- Needed: 2,000 a year, as the fixed top of a small air gripper. It hangs on the machine's rod, passes air down, and locks the head below at the angle chosen at set-up.
- Datum: its lower face, on which the head's adapter stops.
- The adapter enters from below: 6.95 mm in diameter up to 4.75 mm, then 5.15 mm up to 7.0 mm. It has a 3.5 x 1 O-ring at 5.8 mm on a 3.6 mm floor, and a locking groove 2.7 mm wide with a 4.5 mm floor, centred at 2.8 mm.
- The lock must hold 0.2 N m.
- On top: a hollow rod with an M5 x 0.8 stud, 4.5 mm long, sealing on the port face.
- A soft ring cap goes round the port: bore 8.6 mm for its lowest 1.4 mm, then 9.7 mm, 7 mm high in all. It must stand above the port face.
- Grippers stand 20 mm apart. Overall height up to 14 mm.

The lock works on a groove 2.8 mm up, so I put three M2.5 set screws there, through alternate flats of a 13 mm hexagon. At 0.15 N m each presses with about 300 N: 3 x 300 x 0.15 x 2.25 mm = 0.30 N m. The 4 mm screws end below the flats, so nothing sticks out toward the neighbour.

I turn it from stainless 303 hexagon bar, then cross drill and tap it. The small threads need no plating that would narrow them.

The socket is 7 mm in bore for 4.9 mm, then 5.2 mm up to 7.1. The O-ring passes the screw holes with room to spare and is squeezed only in the narrow part, to 0.8 mm. From there 4.6 mm of M5 thread reaches the port face, just enough for the stud.

The boss is 10 mm in diameter and 6.6 high, 0.4 less than the cap. An 8.6 mm neck at its foot, 1.6 long, keeps the cap's rib.

CAD program (CadQuery, mm):

```python
"""Holder."""

from math import cos, radians, sin, tan
import cadquery as cq

m5 = 5
mouth_d = 5.2
port_sink_d = 5.4
seal_lead = 0.4
edge_break = 0.2
nose_angle = 30
holder_hex, holder_hex_height, holder_bevel, land_height = 13, 4.6, 15, 0.5
land_d = 8.6
swivel_depth = 7.1
journal_d = 7
journal_depth = 4.9
set_screws = 3
set_d = 2.5
set_sink_d = 2.8
boss_d, boss_height, boss_chamfer, boss_neck_d, boss_neck_length = 10, 6.6, 0.7, 8.6, 1.6  # round the M5 port
holder_shoulder = land_height + holder_hex_height
holder_length = holder_shoulder + boss_height
lock_at = land_height + holder_hex_height / 2


def turned(outline):
    """A solid about Z from (diameter, z) corners, closed along the axis."""
    points = [(d / 2, z) for d, z in outline]
    points = [(0, points[0][1]), *points, (0, points[-1][1])]
    return cq.Workplane("XZ").polyline(points).close().revolve(360, (0, 0), (0, 1))


def hex_corner(flats, bevel):
    """A hexagon's end: the diameter of its flat face, that over its corners, and the bevel's depth there."""
    face_d, corner_d = flats - edge_break, flats / cos(radians(30)) + edge_break
    return face_d, corner_d, (corner_d - face_d) / 2 * tan(radians(bevel))


def hexagon(flats, z, height, bevel):
    """Hexagon bar from z upward, with its corners bevelled at both ends."""
    face_d, corner_d, drop = hex_corner(flats, bevel)
    bar = cq.Workplane("XY", origin=(0, 0, z)).polygon(6, flats / cos(radians(30))).extrude(height)
    return bar.intersect(
        turned([(face_d, z), (corner_d, z + drop), (corner_d, z + height - drop), (face_d, z + height)])
    )


def mouth_outline(d, depth, face=0):
    """A bored seat with its lead-in, from a face inward."""
    return [(d + 2 * seal_lead * tan(radians(30)), face), (d, face + seal_lead), (d, face + depth)]


def boss_outline():
    """The holder's boss, from the neck for the cap's rib up."""
    start = holder_shoulder + boss_neck_length
    return [(boss_neck_d, holder_shoulder), (boss_neck_d, start), (boss_d, start),
            (boss_d, holder_length - boss_chamfer / tan(radians(nose_angle))), (boss_d - 2 * boss_chamfer, holder_length)]


def holder_socket_outline():
    """The seat of the adapter's journal, and behind it that of its O-ring."""
    return [*mouth_outline(journal_d, journal_depth), *mouth_outline(mouth_d, swivel_depth - journal_depth, journal_depth)]


set_angles = [90 + k * 360 / set_screws for k in range(set_screws)]


def radial(angle, radius):
    """A workplane on a set screw's axis, with z pointing outward."""
    x, y = cos(radians(angle)), sin(radians(angle))
    return cq.Workplane(cq.Plane(origin=(radius * x, radius * y, lock_at), xDir=(0, 0, 1), normal=(x, y, 0)))


holder = (
    cq.Workplane("XY")
    .circle(land_d / 2)
    .extrude(land_height)
    .faces("<Z")
    .edges()
    .chamfer(edge_break)
    .union(hexagon(holder_hex, land_height, holder_hex_height, holder_bevel))
    .union(turned(boss_outline()))
    .cut(turned(holder_socket_outline()))
    .copyWorkplane(cq.Workplane("XY", origin=(0, 0, holder_length)))
    .cskHole(m5, port_sink_d, 90)  # M5 port for the machine's hollow rod
)
for angle in set_angles:
    holder = holder.copyWorkplane(radial(angle, holder_hex / 2)).cskHole(set_d, set_sink_d, 90, depth=holder_hex / 2)

result = holder
```
